Welding wire runs off a spool on a robot into a flexible conduit. Design the guide that leads it in.

The guide mounts on the outer face of an 8 mm steel tab, 90 mm wide. Datum: the point on that face midway across the tab and 35.5 mm from its free end, which lies toward −Y; X across the tab, Z outward. The spool's axis is parallel to Y, 187 mm behind the face, with the spool's mid-width at Y = 0. The spool is 300 mm across. Its coil is 95 mm wide and shrinks from 290 to 172 mm in diameter. Wire leaves on the −X side and heads toward +X.

The tab has a round-ended window, 54 mm in X by 36 mm in Y, centred at X = −3.1, and 6.6 mm holes at (18.9, 25) and (−25.1, −25).

The conduit's rubber cuff grips a 14 mm stem over 18 mm. Wire is up to 1.2 mm thick, live, pulled with up to 50 N, and takes a set if bent tighter than 123 mm radius. Quantity: 300 a year.

I aim the guide at a half-used coil of 230 mm. Its tangent through the datum leans asin(115/187) = 38° from the tab's normal, so a trumpet passes through the flange at that slant.

The wire arrives from either end of the coil and from any diameter, at worst about 25° off the trumpet's axis, from a full coil. The mouth therefore flares through 25° on a 130 mm radius, which the wire can follow without taking a set. The flare narrows from 29 mm to a 5 mm throat.

With a 2.5 mm wall the mouth is 34 mm across and goes through the 36 mm window. It ends 3 mm outside the spool's circle. The throat runs on for 10 mm inside the 14 mm stem.

The live wire rules out metal. PA12 insulates, and printing makes a curved bore set askew in a flange without a split mould or cores. The flange is 60 × 64 × 6 mm, with two 6.6 mm holes to match the tab.

CAD program (CadQuery, mm):

```python
"""Wire guide. A trumpet that passes the steel tab at a slant; its flange lies on the tab at z = 0, with X across the tab."""

import math
import cadquery as cq

METRIC = {3: (0.5, 3.4, 5.5, 2.5), 4: (0.7, 4.5, 7, 3), 5: (0.8, 5.5, 8.5, 4), 6: (1, 6.6, 10, 5), 8: (1.25, 9, 13, 6), 10: (1.5, 11, 16, 8), 14: (2, 15.5, 21, 12)}
WIRE_TANGENT, WIRE_FLARE, FLARE_ANGLE, WIRE_THROAT, GUIDE_MOUTH = 115, 130, 25, 5, 118  # the mouth: along the wire from where it leaves the half-used coil
GUIDE_FLANGE = (60, 64, 6)
GUIDE_SCREWS = (22, 25)
GUIDE_WALL = 2.5
GUIDE_TAIL = 10
WIRE_CONDUIT, CUFF = 12, (17, 18, 10)  # the conduit's rubber cuff: outside, length on the guide and on the conduit
BRACKET_SHEET = 8
OUTLET_REACH = 187


def polar(r, angle, centre=(0, 0)):
    return centre[0] + r * math.cos(math.radians(angle)), centre[1] + r * math.sin(math.radians(angle))


GUIDE_SLANT = math.degrees(math.asin(WIRE_TANGENT / OUTLET_REACH))  # of the wire to the tab's normal
GUIDE_INSIDE = math.sqrt(OUTLET_REACH**2 - WIRE_TANGENT**2) - GUIDE_MOUTH  # from the tab's outer face back to the guide's mouth, and on to its throat
GUIDE_OUTSIDE = WIRE_FLARE * math.sin(math.radians(FLARE_ANGLE)) - GUIDE_INSIDE
GUIDE_SHIFT = -BRACKET_SHEET / 2 * math.tan(math.radians(GUIDE_SLANT))  # of the tab's window, along X
GUIDE_HOLES = [(GUIDE_SHIFT + side * GUIDE_SCREWS[0], side * GUIDE_SCREWS[1]) for side in (-1, 1)]

width, height, thick = GUIDE_FLANGE
flare = lambda angle: polar(WIRE_FLARE, 180 + angle, (WIRE_THROAT / 2 + WIRE_FLARE, GUIDE_OUTSIDE))
(lip, mouth), stem, end = flare(FLARE_ANGLE), WIRE_CONDUIT / 2 + 1, GUIDE_OUTSIDE + GUIDE_TAIL

bore = (
    cq.Workplane("XZ")
    .moveTo(*flare(0))
    .threePointArc(flare(FLARE_ANGLE / 2), (lip, mouth))
    .lineTo(0, mouth)
    .lineTo(0, end)
    .lineTo(WIRE_THROAT / 2, end)
    .close()
    .revolve(360, (0, 0, 0), (0, 1, 0))
    .rotate((0, 0, 0), (0, 1, 0), GUIDE_SLANT)
)

profile = (
    cq.Sketch()
    .polygon([(0, mouth), (lip + GUIDE_WALL, mouth), (stem, end - CUFF[1]), (stem, end - 1), (stem - 0.6, end), (0, end), (0, mouth)])
    .vertices(cq.selectors.NearestToPointSelector((lip + GUIDE_WALL, mouth, 0)))
    .fillet(1)
    .reset()
    .vertices(cq.selectors.NearestToPointSelector((stem, end - CUFF[1], 0)))
    .fillet(10)
    .reset()
)
trumpet = (
    cq.Workplane("XZ")
    .placeSketch(profile)
    .revolve(360, (0, 0, 0), (0, 1, 0))
    .rotate((0, 0, 0), (0, 1, 0), GUIDE_SLANT)
)

flange = (
    cq.Workplane("XY")
    .moveTo(GUIDE_SHIFT, 0)
    .rect(width, height)
    .extrude(thick)
    .edges("|Z")
    .fillet(6)
    .faces(">Z")
    .workplane(origin=(0, 0, 0))
    .pushPoints(GUIDE_HOLES)
    .hole(METRIC[6][1])
)

result = flange.union(trumpet).cut(bore)
```
